Two of these run lengthwise in the battery bay of a 3 m survey boat, 200 mm each side of the keel, and carry a shelf with 60 kg of batteries and electrics between them. x is from the top of the transom, heights from the keel.

- Aft end: against the transom core, whose face leans from x 37 at the keel's height to 34 at the top. The core's lower edge is at height 133 here; below it the end stands free.
- Fore end: against a bulkhead at x 1,200.
- Shelf: its underside lies at height 180.
- Two floors, 12 mm thick, cross at x 300 to 312 and 720 to 732. Each has a slot from above, down to height 126.
- The hull's inside lies at about height 58 here and rises outboard at 15°. Leave 5 mm for elastic adhesive.
- Bilge water must reach a pump at the transom.
- 40 a year.

The load comes straight down from the shelf into a hull that supports the piece along its whole length, so 12 mm marine plywood on edge is enough. It is routed and sealed.

The top is straight at height 180. The lower edge follows the hull at the adhesive's 5 mm, measured at the outboard face, and leaves a depth of about 115 mm. The aft end is cut to the transom's 1° lean.

Stringer and floors are halved into each other. Slots 13 mm wide come up from below to height 134, 8 mm past the bottom of the floors' slots, so the parts never meet there before they are home. That leaves 46 mm of wood above. 12 mm plywood can come 0.5 mm over, and the sealer adds to it, so slots of 12.1 mm could be 0.4 mm too tight before any sealer. At 13 mm the parts go together, and glue fills the play. The floors' slots take the stringers in the same way and are still drawn 12.1 mm wide, so the floors' designer is asked to make them 13 mm wide too; this must be done before the floors are routed, or they may not go onto the stringers.

A limber hole of 25 mm radius at the aft end of each of the three bays lets water cross to the pump. Eight long holes of 70 × 46 mm take out weight clear of the floors.

CAD program (OpenSCAD, mm):

```openscad
/*
Aft stringer. k = 0 runs from the transom core to the aft bulkhead, 1 from there to the fore bulkhead.

Drawn flat: x runs forward from the top of the transom, y is the height with the keel at 300, and z the thickness.
*/

$fn = 96;

KEEL = 300;
HULL_WALL = 6;
DRAFT = 1;  // of the transom, and of the lap between hull and deck
HULL_TOP = 864;
DEADRISE = 15;  // at the transom
CHINE_R = 40;
BOND = 0.05;
PLY = 12;
THICK_PLY = 18;
SOLE_Z = 480;
BED = 5;  // elastic adhesive between frame and hull: it takes up the shell's scatter, and its growth with heat
CORE_BED = 3;
STRINGER_LIMBER = 25;  // a stringer has one at the aft end of each bay
LIMBER_AHEAD = 44;
BULKHEAD_X = 1200;
FLOOR_X = [300, 720];

LAP_Z = SOLE_Z - 50;  // floors and stringers are halved into each other; plywood can come 0.5 over, and sealer adds to it
SLOT = PLY + 1;
CORE_FACE = HULL_WALL + CORE_BED + THICK_PLY;  // the transom core's front, from the transom's outer face

// top of the adhesive bed along the stringer's outer side, as x and z
BOTTOM = [
    [90, 364.366], [125, 364.359], [160, 364.361], [230, 364.394], [300, 364.469],
    [370, 364.591], [440, 364.755], [510, 364.957], [580, 365.190], [650, 365.451],
    [720, 365.734], [790, 366.036], [860, 366.354], [930, 366.686], [1000, 367.028],
    [1070, 367.386], [1140, 367.802], [1210, 368.326]
];
AFT_Z = 364.386;  // the same, where the chine's fillet begins

function transom_x(z) = (HULL_TOP - z) * tan(DRAFT);

// Their middles, as x and z
stringer_limbers = [
    [transom_x(KEEL) + CORE_FACE + LIMBER_AHEAD, 357.588],
    [FLOOR_X[0] + PLY + LIMBER_AHEAD, 357.776],
    [FLOOR_X[1] + PLY + LIMBER_AHEAD, 359.149]
];

aft = [for (z = [KEEL, SOLE_Z]) transom_x(z) + CORE_FACE + BOND];
fore = BULKHEAD_X - BOND;
floors = [for (x = FLOOR_X) x + PLY / 2];

// What the bed of adhesive leaves of the hull's inside.
module frame_room() {
    r = CHINE_R - HULL_WALL - BED;
    rise = r / cos(DEADRISE);  // the fillet is cut aslant, so it is an ellipse here
    x = transom_x(AFT_Z + rise) + HULL_WALL + BED + r / cos(DRAFT);
    chine = [for (a = [40 : -2.5 : 0]) [x - r * sin(a), AFT_Z + rise * (1 - cos(a))]];
    polygon(concat(chine, BOTTOM, [[1210, SOLE_Z + 20], [chine[0][0], SOLE_Z + 20]]));
}

module floor_slot() {
    translate([-SLOT / 2, -200])
        offset(r = 3.5) offset(delta = -3.5)
            square([SLOT, 200]);
}

module lightening_slot(length, width) {
    hull()
        for (side = [-1, 1])
            translate([side * (length - width) / 2, 0])
                circle(d = width);
}

module stringer() {
    linear_extrude(PLY)
        difference() {
            intersection() {
                frame_room();
                polygon([[aft[0], KEEL], [fore, KEEL], [fore, SOLE_Z], [aft[1], SOLE_Z]]);
            }
            for (x = floors)
                translate([x, LAP_Z + 4])
                    floor_slot();
            for (x = [round(aft[0]) + 90 : 105 : fore - 60])
                if (min([for (f = floors) abs(x - f)]) > 55)
                    translate([x, LAP_Z - 2])
                        lightening_slot(70, 46);
            for (p = stringer_limbers)
                translate(p)
                    circle(STRINGER_LIMBER);
        }
}

stringer();
```
